Equipment of up to 10 kg hangs under an aircraft from four M4 screws, in two rows. Each row needs a part that receives its two screws, 50 mm to each side of the centreline, and spreads their pull over the 2 mm plate through which they pass. The part lies on that plate, in a gap 5 mm high under the cage's floor. Posts that carry the plate stand 7 mm beyond the row, from 59 mm outward. In flight each screw carries 25 N; the hardest landing may bring 0.9 kN. The equipment is changed often. With two rows per aircraft, 600 parts are needed a year.

I fill the height of the gap with a flat bar, 140 x 12 x 5 mm. It stops 1 mm short of the posts, so the thin plate has the shortest way to carry the load to them. The length takes the pull out to where the posts stand.

The M4 threads run through the full 5 mm, about seven turns. At 0.9 kN their shear is in the region of 20 MPa, which 6061 bears easily. Two M3 threads, 64 mm to each side, hold the bar to the plate, so it stays in place while equipment is changed.

The bar is laser-cut from sheet, tapped in a jig and anodised. Threads in aluminium wear with many changes, but the bar can be unscrewed and replaced.

CAD program (CadQuery, mm):

```python
"""Payload crossbar."""

import cadquery as cq

POST_FOOT_H = 5
BAR_W = 12
BAR_HALF = 70
BAR_SCREW_X = 64
PAYLOAD_X = 50
SIDES = (-1, 1)

result = (
    cq.Workplane("XY")
    .box(2 * BAR_HALF, BAR_W, POST_FOOT_H, centered=(True, True, False))
    .edges("|Z")
    .fillet(1)
    .faces(">Z")
    .workplane(origin=(0, 0, POST_FOOT_H))
    .pushPoints([(s * BAR_SCREW_X, 0) for s in SIDES])
    .hole(3)
    .faces(">Z")
    .workplane(origin=(0, 0, POST_FOOT_H))
    .pushPoints([(s * PAYLOAD_X, 0) for s in SIDES])
    .hole(4)
)
```
